- What it does: outer half of the case round the electrical joints of a drone's charging loop. It keeps hands and rain off them.
- Datum: the middle of the joints, in the plane of the loop's tubes (y = 0); x along the tubes, z up, the cover on the -y side.
- The inner half is 102 x 42 mm, with holes for 2.9 mm thread-forming screws at x = +/-48, z = +/-17.5. Along its top and bottom a lip, 1 mm thick, reaches 2 mm past y = 0, with its outer face at z = +/-19.1, for x within +/-43.
- Two 8 mm tubes run through both ends at z = +/-10 and need holding there.
- Two 5.5 mm leads leave side by side at the +x end, at y = +/-2.75, z = 0, and need strain relief.
- Four bolted joints at x = +/-19, z = +/-10 reach y = -7.8.
- 335 V inside; outdoors.
- 20 a year.

At 20 a year no mould pays, and 335 V calls for an insulator, so the cover is sintered PA12.

It is a shallow tray with the inner half's outline, and reaches y = -10. With a 1.6 mm front wall the inside reaches y = -8.4, about 0.6 mm beyond the bolt heads. No plastic is squeezed in the joints themselves.

The two end walls are 6 mm thick, because they do the holding. Each has half-round grooves for the tubes. The +x wall also has half of a slot 5.3 mm high, which pinches the 5.5 mm leads. The rim stops 0.3 mm short of the tubes' plane, so that the screws close on tubes and leads first.

Top and bottom walls are 1.6 mm and pass 0.3 mm outside the inner half's lip, which keeps rain out of the joint along those two sides. The end walls have no lip: between the tubes and beside the leads the seam stays 0.6 mm open, and left bare it lets driven rain through to the 335 V. So before the cover is screwed on, both end rims get a 2 mm bead of neutral-cure silicone, round tubes and leads, past the screws on their inner side and on to the lip's ends at x = +/-43. Squeezed to 0.6 mm, the bead spreads about 5 mm wide and fills the seam. It doesn't fill the two hollows above and below the line where the round leads touch, which are up to 2.7 mm deep and run right through the +x wall, so these are packed with silicone as well. It must cure before the loop is powered or goes out in the rain, and whoever opens the case cuts it and lays a new one. The screws pass 3.4 mm holes in the end walls.

The part in build123d (millimetres):

```python
"""Feed cover. The outer half, over the terminals and the tinned ends of the tubes."""

from build123d import *

M3_CLEAR = 3.4
GUARD_WALL = 1.6
LOOP_PITCH = 20
LOOP_D = 8
BLOCK_SPLIT = 0.6  # between the two halves' rims; the screws can draw it shut only outside the tubes, which keep it open between them. At both ends a bead of silicone seals it
FEED_CASE, FEED_DEPTHS, FEED_END, FEED_SCREW_Z = (102, 42), (13, 10), 6, 17.5  # the depths of block and cover; their end walls clamp both turns
FEED_GRIP = 0.2
MAIN_D = 5.5


def side_plane(y):
    """The X-Z plane at y; it extrudes toward -y."""
    return Plane.XZ.offset(-y)


FEED_SCREWS = [(x * (FEED_CASE[0] - FEED_END) / 2, z * FEED_SCREW_Z) for x in (-1, 1) for z in (-1, 1)]
side = -1
depth = FEED_DEPTHS[1]
hole = M3_CLEAR

w, h = FEED_CASE
with BuildPart() as shell:
    with BuildSketch(side_plane(side * BLOCK_SPLIT / 2)):
        RectangleRounded(w, h, 3)
        with Locations(*FEED_SCREWS):
            Circle(hole / 2, mode=Mode.SUBTRACT)
    extrude(amount=depth - BLOCK_SPLIT / 2, dir=(0, side, 0))
    with BuildSketch(Plane.XZ):
        RectangleRounded(w - 2 * FEED_END, h - 2 * GUARD_WALL, 2)
    extrude(amount=depth - GUARD_WALL, dir=(0, side, 0), mode=Mode.SUBTRACT)
    with BuildSketch(Plane.YZ):
        with Locations((0, -LOOP_PITCH / 2), (0, LOOP_PITCH / 2)):
            Circle(LOOP_D / 2)
    extrude(amount=w, both=True, mode=Mode.SUBTRACT)
    with BuildSketch(Plane.YZ):
        SlotCenterToCenter(MAIN_D, MAIN_D - FEED_GRIP)
    extrude(amount=w, mode=Mode.SUBTRACT)

result = shell.part
```
